A hand-moved stage is guided by Ø8 rods, each running between a fixed roller and one that must be pressed on without play. This part carries the pressed roller. Origin: the roller's axis. In two of the four places x runs along the rod, whose axis lies at y −10.5; in the other two the rod is turned by 30° about the roller.

- Roller: nominally Ø16, 6 wide, with a groove that leaves it a rim of Ø14.2; held by an M4 screw from its free side, with a 1 mm shim behind it.
- Support: a flat face 5 mm behind the roller's near side, with M3 threads at x 32 and 40, y 0.
- Pressure: a coil spring, 5.8 outside, 4.6 inside and 9 long when fitted, pushes the roller toward the rod with about 6 N.
- A knock may push the roller off the rod; it must come back undamaged.
- Room around the roller: x from −9, y from −8 to 23. Up to x 26 the support is cut back there by at least 1.5 mm, clear of whatever moves.
- Dry room air, no lubrication. 600 a year.

A pivoted arm would need a pin, and the pin's play would reach the stage. So arm, hinge and spring seat are one flat piece, laser-cut from 4 mm C45; that thickness and the shim fill the 5 mm behind the roller. Afterwards the holes are drilled, the roller's and the two in the bar are tapped, and the arm is blackened.

The roller's head hangs on a neck 1 mm thick and 22 long. A stiff bar, 6 mm deep, runs back over the head from the screwed end. The spring sits between bar and head, centred at both ends by pegs 2 mm wide and 1.5 high.

A finger on the bar stops the head after 0.4 mm. Bending the neck that far takes about 4.2 N at the roller, so its root sees 4.2 × 27 / (4 × 1² / 6) = 170 MPa. That is about half of the 340 MPa that C45 bears before it yields. Before the rod is in, the spring bends the neck the other way, with at most 6 × 27 / (4 × 1² / 6) = 243 MPa, which it bears too.

But the finger stops only the head. The roller runs 6 mm in front of the arm's middle, so with the finger alone a harder knock would go on twisting the neck: 30 N gives 30 × 6 / (0.28 × 4 × 1²) = 160 MPa of shear, and with the bending √(170² + 3 × 160²) = 325 MPa. Above about 30 N a knock would therefore leave a set. So the bar also needs a stop level with the roller, and has two M3 threads for it, at x ±4 and y 17. The stop is a piece of its own, asked of the stage's designer: a steel block 14 mm long, 12.6 mm deep and 7 mm thick, screwed on with two M3 x 10 beside the roller once that is in, with its face at y 7.4, 0.3 mm behind the roller's rim. Over the spring, which stands 0.9 mm out of the arm, the block is cut back by 1.2 mm. In one of the four places the roller runs on the arm's other side, and the block goes there too, as the threads go right through. Until the block is on, a knock above about 30 N still leaves a set.

With the block on, a knock of 60 N bends the bar with 60 × 23 / (4 × 6² / 6) = 58 MPa. Where the rod is turned by 30°, half of the knock runs along the neck, and adds 30 × 6 / (1 × 4² / 6) + 30 / 4 = 75 MPa to its bending, which stays below 170 MPa, as the block stops the roller after 0.3 mm. It bears that too.

The model, in build123d:

```python
"""Roller arm."""

from functools import cache
from build123d import *

UP = (0, 0, 1)
RIGHT = (1, 0, 0)
BACK = (0, 1, 0)
HERE = Location()
CUT = Mode.SUBTRACT
CLEARANCE = {1.6: 1.8, 2: 2.4, 2.2: 2.5, 2.5: 2.9, 2.9: 3.4, 3: 3.4, 3.5: 3.9, 4: 4.5, 4.2: 4.8, 5: 5.5, 6: 6.6, 8: 9}
ROLLER_ARM_L = 44
ROLLER_ARM_T = 4
ROLLER_GIVE = 0.4
ROLLER_SPRING = (5.8, 0.6, 9)


def outline(points):
    """A face through corners (u, v) or (u, v, radius)."""
    with BuildSketch() as sketch:
        turn = sum(a[0] * b[1] - b[0] * a[1] for a, b in zip(points, [*points[1:], points[0]]))
        Polygon(*[p[:2] for p in (points if turn > 0 else points[::-1])], align=None)
        for u, v, radius in (p for p in points if len(p) == 3 and p[2] > 0):
            fillet(sketch.vertices().sort_by_distance((u, v, 0))[0], radius)
    return sketch.face()


def across(axis, value):
    """The sketch plane square to an axis: X takes (y, z), Y takes (x, z), Z takes (x, y)."""
    return {"X": Plane.YZ.offset(value), "Y": Plane.XZ.offset(-value), "Z": Plane.XY.offset(value)}[axis]


def slab(axis, start, end, points, mode=Mode.ADD):
    """Extrudes an outline along an axis."""
    extrude(across(axis, start) * outline(points), amount=end - start, dir={"X": RIGHT, "Y": BACK, "Z": UP}[axis], mode=mode)


def boss(places, d, start, end, mode=Mode.ADD):
    """Cylinders between two heights on the z axis of each place."""
    with Locations(*[place * Pos(0, 0, (start + end) / 2) for place in (places if isinstance(places, list) else [places])]):
        Cylinder(d / 2, abs(end - start), mode=mode)


def bore(places, d, start, end):
    boss(places, d, start, end, CUT)


@cache
def make_roller_arm():
    """The head hangs on a thin neck; a coil spring, squeezed in between two short pegs, presses it with its roller toward the rod. A finger limits how far the head is pushed back, and a block screwed to the bar how far the roller is."""
    root, bar, peg, stop = ROLLER_ARM_L - 17, 5 + ROLLER_SPRING[2], 1.5, 5 + ROLLER_GIVE
    with BuildPart() as arm:
        slab("Z", -ROLLER_ARM_T / 2, ROLLER_ARM_T / 2,
             [(-7, -5, 4), (5, -5, 2), (5, -0.5, 2), (root, -0.5, 2), (root, -4.5, 1), (ROLLER_ARM_L + 1, -4.5, 2), (ROLLER_ARM_L + 1, 4.5, 4), (root, bar + 6, 6),
              (-7, bar + 6, 2), (-7, stop), (-3.5, stop), (-3.5, bar), (-1, bar), (-1, bar - peg), (1, bar - peg), (1, bar), (root - 4, bar, 3), (root, 10, 3), (root, 0.5, 2),
              (5, 0.5, 2), (5, 5, 1), (1, 5), (1, 5 + peg), (-1, 5 + peg), (-1, 5), (-7, 5)])
        bore(HERE, 4, -ROLLER_ARM_T, ROLLER_ARM_T)
        bore([Pos(ROLLER_ARM_L - 12, 0), Pos(ROLLER_ARM_L - 4, 0)], CLEARANCE[3], -ROLLER_ARM_T, ROLLER_ARM_T)
        bore([Pos(-4, bar + 3), Pos(4, bar + 3)], 3, -ROLLER_ARM_T, ROLLER_ARM_T)  # M3, for the block that stops the roller
    return arm.part


result = make_roller_arm()
```
